This housing holds, cools and earths a linear motor's potted winding on a 137 x 56 mm guide block; from the block's left end, centreline and top face, its M4 screws stand at x 7 and 116, y ±24.3, and its 3 mm dowels at (22, -24) and (126, 24). The core, 117.3 long, up to 16.5 wide and 23.8 high, is centred at x 70 with its teeth 8.8 below the joint, coils 23.3 wide round them and 4 mm cross holes at x 46 and 94, z 11.8; it pulls down with 360 N, thrusts with 150 N and sheds about 45 W, and a coil board stands along its -y side, up to z 15.2. That side also takes an M17 socket (x 101, z 10.2, 11 mm hole, four M2.5 on 15.6 square) and an M11 x 0.75 socket (x 129.5, z 9.7), a 32 x 11.8 signal board lies at (74.5, 20) on two M2 screws, 11 apart along x, and a jig lowers the unit by its top; 400 a year.

Heat and pull both leave through the core's back, so I want solid metal there. I mill the housing from 6061 flat bar, 20.5 mm high. A 16.5 mm slot takes the yoke and leaves a 5.5 mm roof over it.

Two 4 mm holes, drilled from the far side, take spring pins through the core. Less its chamfers, each pin bears on 3 mm of wall at either side: pull and thrust together put 195 N on 24 mm², or 8.1 MPa. The holes lie 0.04 mm higher than the core's, which draws the yoke against the roof.

The room for winding and leads is 8.5 mm deep, with a 16 mm deep slot for the coil board. A channel leads the encoder's wires round to the far side. The M4 heads sit in open slots 5.5 mm deep. Six M4 threads with sleeve seats in the top serve the jig. Black anodising is masked at threads, earth spot, pin holes, sleeve seats and the whole underside, which sits on the block's bare top, so that core and block are earthed.

CAD program (CadQuery, mm):

```python
"""Motor housing. Its underside is z = 0, on the guide block's top face.

AXIS_Z, CORE_Z and the second figures of POWER_AT and SIGNAL_AT are heights from the guide block's underside, CARRIAGE_H lower.
"""

import math
import cadquery as cq

LENGTH, WIDTH = 137, 56
CARRIAGE_H, MOTOR_H = 38.5, 20.5
SIDE = WIDTH / 2
AXIS_Z = 19  # the middle of the magnet rail, which runs through the guide block under the core
EDGE = 0.4  # chamfer of outside edges
LEAD_IN = 0.3  # chamfer of bores and seats
SEAT_D, SEAT_DEPTH = 8, 2  # H7 seat for a centring sleeve
PITCH = {2: 0.4, 2.5: 0.45, 3: 0.5, 4: 0.7, 5: 0.8, 11: 0.75}  # ISO metric; M11 is fine
CLEAR = {2: 2.2, 2.5: 2.7, 3: 3.4, 4: 4.5}
RAIL_H = 12
RECESS_DEPTH = 1.3  # the magnets' bed in the top of the rail
POLE_PITCH = 13.5
MAGNET_H = 5
COVER_T = 0.3
MAGNET_Z = RAIL_H / 2 - RECESS_DEPTH
COVER_Z = MAGNET_Z + MAGNET_H  # underside of the cover
WINDOW_R = 1.6
SCREW_XS, SCREW_Y = (7, 116), 24.3
SCREW_SLOT_W = 8.5
SCREW_SLOT_DEPTH = 5.5
TOP_HOLES = [(x, y) for x in (29.5, 75.5) for y in (-23.4, 23.4)] + [(7, -8.5), (7, 8.5)]
TOP_THREAD = 8  # depth
DOWELS = [(22, -24), (126, 24)]
DOWEL_D, DOWEL_L, DOWEL_IN = 3, 10, 6
DOWEL_PLAY = 0.1  # in the motor housing, for the error in the dowels' distance
CORNER_SCREWS = [(x, y) for x in SCREW_XS for y in (-SCREW_Y, SCREW_Y)]
CORE_X, AIR_GAP = 70, 0.7  # the glue under magnets and cover, the paint and the rail's lift leave 0.55 to run in
TEETH = 9
TOOTH_PITCH = 8 * POLE_PITCH / TEETH
TOOTH_H = 17.3
YOKE_H = 6.5
SHEET_T = 0.5
SHEETS = 32
CORE_W = SHEET_T * SHEETS
STACK_PLAY = 0.5  # varnished and bonded, the stack may be so much thicker than its sheets; the resin fills what is left
CORE_Z = AXIS_Z + COVER_Z + COVER_T + AIR_GAP  # the face of the teeth
CORE_PIN_XS, CORE_PIN_Z = (-2 * TOOTH_PITCH, 2 * TOOTH_PITCH), TOOTH_H + 3.3
CORE_PIN_D = 4
CORE_PIN_L = 24
CORE_PIN_DRAW = 0.04  # the housing's holes lie so much higher than the core's, and draw the yoke against the roof of its slot
CORE_PIN_DEPTH = SIDE + CORE_PIN_L / 2
POTTING_L, POTTING_W, POTTING_R = 120.4, 24.4, 3.2
ROOM_DEPTH = CORE_Z + TOOTH_H - CARRIAGE_H
CHANNEL_Y, CHANNEL_END, ROOM_Y, ROOM_R = 20.5, 135, 26, 3.1
ROOM_WALL = 14
NEAR_ROOM, FAR_ROOM = (52, 88), (34, 110)
SLOT_START, SLOT_WALL, SLOT_Y, SLOT_DEPTH = 13.5, 12.8, 19.1, 16  # for the coil board
EARTH_AT, EARTH_THREAD = (58, -22.3), 6.5
SIGNAL_BOARD_AT = (74.5, 20)
SIGNAL_BOARD_SCREWS = (-5.5, 5.5)
SIGNAL_BOARD_THREAD = 4.2
POWER_AT = (101, 48.7)
POWER_SCREW_PITCH = 15.6
POWER_HOLE_D = 11
POWER_THREAD = 5
SIGNAL_AT = (129.5, 48.2)
SIGNAL_THREAD_D, SIGNAL_THREAD = 11, 10.5  # the plug of its lead, 9.4 over the corners, passes the thread's core


def turned(*points):
    """A solid of revolution about Z through (radius, z) points."""
    return cq.Workplane("XZ").polyline(points).close().revolve(360, (0, 0), (0, 1))


def hole(*steps, point=False):
    """The room of a stepped hole, down from z = 0: (diameter, depth) for each step, with a lead-in and perhaps a drill point."""
    points, top = [(0, 0), (steps[0][0] / 2 + LEAD_IN, 0)], LEAD_IN
    for d, depth in steps:
        points += [(d / 2, -top), (d / 2, -depth)]
        top = depth
    points.append((0, -top - point * d / 2 / math.tan(math.radians(59))))
    return turned(*points)


def drill_depth(d, thread):
    """The tap drill goes two pitches beyond the thread."""
    return round(thread + 2 * PITCH[d], 1)


def tapped(d, thread, seat=False):
    """A blind tapped hole, perhaps under the seat of a centring sleeve."""
    steps = [(SEAT_D, SEAT_DEPTH)] * seat + [(d, thread), (d - PITCH[d], drill_depth(d, thread))]
    return hole(*steps, point=True)


def sink(body, tool, normal, *places):
    """Cuts a hole at each place on a face whose outward normal is given."""
    for place in places:
        body = body.cut(tool.val().moved(cq.Plane(place, (1, 0, 0), normal).location))
    return body


def panel(x0, x1, y0, y1, r, depth):
    """A block between its edges, up from z = 0, with rounded corners."""
    return (
        cq.Workplane("XY", origin=((x0 + x1) / 2, (y0 + y1) / 2, 0))
        .rect(x1 - x0, y1 - y0)
        .extrude(depth)
        .edges("|Z")
        .fillet(r)
    )


PY = (0, 1, 0)
NY = (0, -1, 0)
PZ = (0, 0, 1)
NZ = (0, 0, -1)


def motor_room():
    """The room in the motor housing: the primary, the chamber of the power leads, and the encoder's channel round the far side."""
    return (
        panel(CORE_X - POTTING_L / 2, CORE_X + POTTING_L / 2, -POTTING_W / 2, POTTING_W / 2, POTTING_R, ROOM_DEPTH)
        .union(panel(SLOT_START, CHANNEL_END, -CHANNEL_Y, 0, ROOM_R, ROOM_DEPTH))
        .union(panel(*NEAR_ROOM, -ROOM_Y, 0, ROOM_R, ROOM_DEPTH))
        .union(panel(*FAR_ROOM, ROOM_WALL, ROOM_Y, ROOM_R, ROOM_DEPTH))
        .union(panel(FAR_ROOM[0], CHANNEL_END, ROOM_WALL, CHANNEL_Y, ROOM_R, ROOM_DEPTH))
        .union(panel(SCREW_XS[1], CHANNEL_END, -CHANNEL_Y, CHANNEL_Y, ROOM_R, ROOM_DEPTH))
    )


def board_slot():
    """The deeper slot of the coil board, which runs on behind the signal socket."""
    return panel(SLOT_START, CHANNEL_END, -SLOT_Y, -SLOT_WALL, ROOM_R, SLOT_DEPTH)


def yoke_slot():
    width = CORE_W + STACK_PLAY
    return panel(CORE_X - POTTING_L / 2, CORE_X + POTTING_L / 2, -width / 2, width / 2, WINDOW_R, ROOM_DEPTH + YOKE_H)


def power_screws():
    return [(POWER_AT[0] + a * POWER_SCREW_PITCH / 2, POWER_AT[1] + b * POWER_SCREW_PITCH / 2) for a in (-1, 1) for b in (-1, 1)]


housing = cq.Workplane("XY").box(LENGTH, WIDTH, MOTOR_H, centered=(False, True, False)).edges().chamfer(EDGE)

# corner screws in open counterbores, and the sleeve seats on top
counterbores = (
    cq.Workplane("XY", origin=(0, 0, MOTOR_H))
    .pushPoints([(x, y + math.copysign(5, y)) for x, y in CORNER_SCREWS])
    .slot2D(10 + SCREW_SLOT_W, SCREW_SLOT_W, 90)
    .extrude(-SCREW_SLOT_DEPTH)
)
housing = housing.cut(counterbores)
housing = sink(housing, hole((CLEAR[4], MOTOR_H)), NZ, *[(x, y, 0) for x, y in CORNER_SCREWS])
housing = sink(housing, tapped(4, TOP_THREAD, seat=True), PZ, *[(x, y, MOTOR_H) for x, y in TOP_HOLES])
dowel_hole = hole((DOWEL_D + DOWEL_PLAY, DOWEL_L - DOWEL_IN + 1), point=True)
housing = sink(housing, dowel_hole, NZ, *[(x, y, 0) for x, y in DOWELS])

# rooms of the primary, the boards and the leads
housing = housing.cut(motor_room()).cut(board_slot()).cut(yoke_slot())
housing = sink(housing, tapped(3, EARTH_THREAD), NZ, (*EARTH_AT, ROOM_DEPTH))
housing = sink(
    housing,
    tapped(2, SIGNAL_BOARD_THREAD),
    NZ,
    *[(SIGNAL_BOARD_AT[0] + x, SIGNAL_BOARD_AT[1], ROOM_DEPTH) for x in SIGNAL_BOARD_SCREWS],
)

# the core's pins are driven in from the far side
pin_hole = hole((CLEAR[CORE_PIN_D], CORE_PIN_DEPTH - CORE_PIN_L), (CORE_PIN_D, CORE_PIN_DEPTH))
housing = sink(
    housing,
    pin_hole,
    PY,
    *[(CORE_X + x, SIDE, CORE_Z + CORE_PIN_Z + CORE_PIN_DRAW - CARRIAGE_H) for x in CORE_PIN_XS],
)

# sockets
housing = sink(housing, hole((POWER_HOLE_D, SIDE - SLOT_Y + 1)), NY, (POWER_AT[0], -SIDE, POWER_AT[1] - CARRIAGE_H))
housing = sink(housing, tapped(2.5, POWER_THREAD), NY, *[(x, -SIDE, z - CARRIAGE_H) for x, z in power_screws()])
signal_hole = hole(
    (SIGNAL_THREAD_D, SIGNAL_THREAD),
    (SIGNAL_THREAD_D - PITCH[SIGNAL_THREAD_D], drill_depth(SIGNAL_THREAD_D, SIGNAL_THREAD)),
)
housing = sink(housing, signal_hole, NY, (SIGNAL_AT[0], -SIDE, SIGNAL_AT[1] - CARRIAGE_H))

result = housing
```
